The motor of our bandsaw hangs on a plate that swings up to slacken the belt. The plate slides on the flat rear wall of the housing.

Taken from the motor's axis, seen from the front:
- pivot: a 12 mm shoulder, 150 mm to the left
- clamp: an M10 stud screwed into the wall, 133 mm to the right
- swing: 12° up, and 2.5° down for the belt's stretch
- motor, on the rear face: spigot 110 mm, four M8 threads on a 130 mm circle, at 45° to the horizontal
- lifting handle, on the rear face: two M6 screws, 95.9 right and 62.5 up, and 147.5 right and 56.2 up.

The motor weighs 38 kg, with its centre of mass about 160 mm behind the plate. Its rated torque is 24.9 N·m. The belt runs straight up from its pulley in front of the wall; the slow step is 63 mm across and 75 mm in front of the motor's seat. 500 a year.

Because the front face slides on the wall, nothing may stand out of it. The motor's M8 screws are therefore countersunk, and 10 mm plate leaves 5 mm of metal under their heads. It also gives the handle's M6 screws a good thread.

The outline and holes are laser-cut in S235. The pivot's hole is cut undersize and reamed to 12 mm, as a laser can't hold the shoulder's few hundredths of play in 10 mm plate. The motor's register is milled to 110.04 mm, since it sets the belt pulley's position.

The clamp's slot is an arc of 283 mm radius about the pivot, 10.4 mm wide. It runs 12° down and 2.5° up, as the stud stands still while the plate moves.

Pivot and clamp lie level with the motor's axis, so they can't stop the overhung motor from tipping back. The plate does that by reaching 108 mm below the axis. The motor's weight tips it with 373 N x 160 mm = 60 N·m. The belt, pulling up in front of the wall, tips it the same way: 24.9 N·m at a radius of 31.5 mm is 790 N, and the shaft feels about 1.5 times that, so 1190 N x 75 mm = 89 N·m. Together, 149 N·m press the plate's lower edge on the wall with about 1400 N.

CAD program (build123d, mm):

```python
"""Motor plate. From the motor's seat, +z to the front."""

from math import acos, cos, radians, sin, tan
from build123d import *

MOTOR_PLATE_T = 10
MOTOR_PIVOT = -150
MOTOR_LOCK = 133
MOTOR_SWING = 12
BELT_TAKE_UP = 2.5  # degrees of swing that are left for the belt's stretch
MOTOR_SPIGOT = 110
MOTOR_PCD = 130
HANDLE_START = (84, 64)
HANDLE_SLOPE = -7
HANDLE_SCREWS = (12, 64)
ADD = Mode.ADD
CUT = Mode.SUBTRACT
RIGHT = (1, 0, 0)
BACK = (0, 1, 0)
UP = (0, 0, 1)
ALONG = {"x": RIGHT, "y": BACK, "z": UP}
CLEAR = {3: 3.4, 4: 4.5, 5: 5.5, 6: 6.6, 8: 9, 10: 11, 12: 13.5}
CENTRE = [(0, 0)]


def polar(r, angle, centre=(0, 0)):
    return centre[0] + r * cos(radians(angle)), centre[1] + r * sin(radians(angle))


def circle_of(d, count, start=45, centre=(0, 0)):
    return [polar(d / 2, start + 360 * k / count, centre) for k in range(count)]


def about(half, middle=0):
    return middle - half, middle + half


def across(axis, at):
    return {"x": Plane.YZ.offset(at), "y": Plane.XZ.offset(-at), "z": Plane.XY.offset(at)}[axis]


def outline(points):
    """A face through corners (u, v), rounded corners (u, v, radius) and middles of arcs (u, v, "arc")."""
    path = []
    for before, point, after in zip([points[-1], *points], points, [*points[1:], points[0]]):
        p, r = Vector(point[:2]), point[2] if len(point) > 2 else 0
        if r == "arc" or not r:
            path.append((p, bool(r)))
            continue
        a, b = (Vector(before[:2]) - p).normalized(), (Vector(after[:2]) - p).normalized()
        half = acos(a.dot(b)) / 2
        path += [(p + a * (r / tan(half)), False), (p + (a + b).normalized() * (r / sin(half) - r), True), (p + b * (r / tan(half)), False)]
    edges = []
    for (p, middle), (q, arc), (s, _) in zip(path, path[1:] + path[:1], path[2:] + path[:2]):
        if arc:
            edges.append(Edge.make_three_point_arc(p, q, s))
        elif not middle and (q - p).length > 1e-6:
            edges.append(Edge.make_line(p, q))
    face = Face(Wire(edges))
    return face if face.normal_at().Z > 0 else -face


def arc_band(r0, r1, start, end, centre=(0, 0), round_ends=False):
    """Part of a ring; with round ends, a curved slot."""
    middle, r, half = (start + end) / 2, (r0 + r1) / 2, (r1 - r0) / 2
    caps = [[(*polar(half, a + s * 90, polar(r, a, centre)), "arc")] * round_ends for a, s in ((end, 1), (start, -1))]
    return [polar(r1, start, centre), (*polar(r1, middle, centre), "arc"), polar(r1, end, centre), *caps[0],
            polar(r0, end, centre), (*polar(r0, middle, centre), "arc"), polar(r0, start, centre), *caps[1]]


def prism(axis, points, span, mode=ADD):
    """Sketches an outline, or a list of them, and extrudes it over span."""
    with BuildSketch(across(axis, min(span))) as sketch:
        add([outline(p) for p in (points if isinstance(points[0], list) else [points])])
    extrude(sketch.sketch, amount=abs(span[1] - span[0]), dir=ALONG[axis], mode=mode)


def boss(axis, places, d, span, mode=ADD):
    with BuildSketch(across(axis, min(span))) as sketch:
        with Locations(*places):
            Circle(d / 2)
    extrude(sketch.sketch, amount=abs(span[1] - span[0]), dir=ALONG[axis], mode=mode)


def drill(axis, places, d, span):
    boss(axis, places, d, span, CUT)


def countersink(places, d):
    """Seats for ISO 10642 heads; each place's z points out of the face."""
    with Locations(*places):
        Cone(d / 2, 1.12 * d, 0.62 * d, align=(Align.CENTER, Align.CENTER, Align.MAX), mode=CUT)


z = (0, MOTOR_PLATE_T)
with BuildPart() as plate:
    prism("z", [(172, 68, 14), (-36, 108, 100), (-172, 14, 20), (-172, -26, 20), (-40, -112, 100), (142, -88, 14)], z)
    drill("z", CENTRE, MOTOR_SPIGOT + 0.04, z)
    drill("z", circle_of(MOTOR_PCD, 4), CLEAR[8], z)
    countersink([Pos(*p, MOTOR_PLATE_T) for p in circle_of(MOTOR_PCD, 4)], 8)
    drill("z", [(MOTOR_PIVOT, 0)], 12, z)
    prism("z", arc_band(*about(5.2, MOTOR_LOCK - MOTOR_PIVOT), -MOTOR_SWING, BELT_TAKE_UP, (MOTOR_PIVOT, 0), True), z, CUT)
    drill("z", [polar(s, HANDLE_SLOPE, HANDLE_START) for s in HANDLE_SCREWS], 6, z)

result = plate.part
```
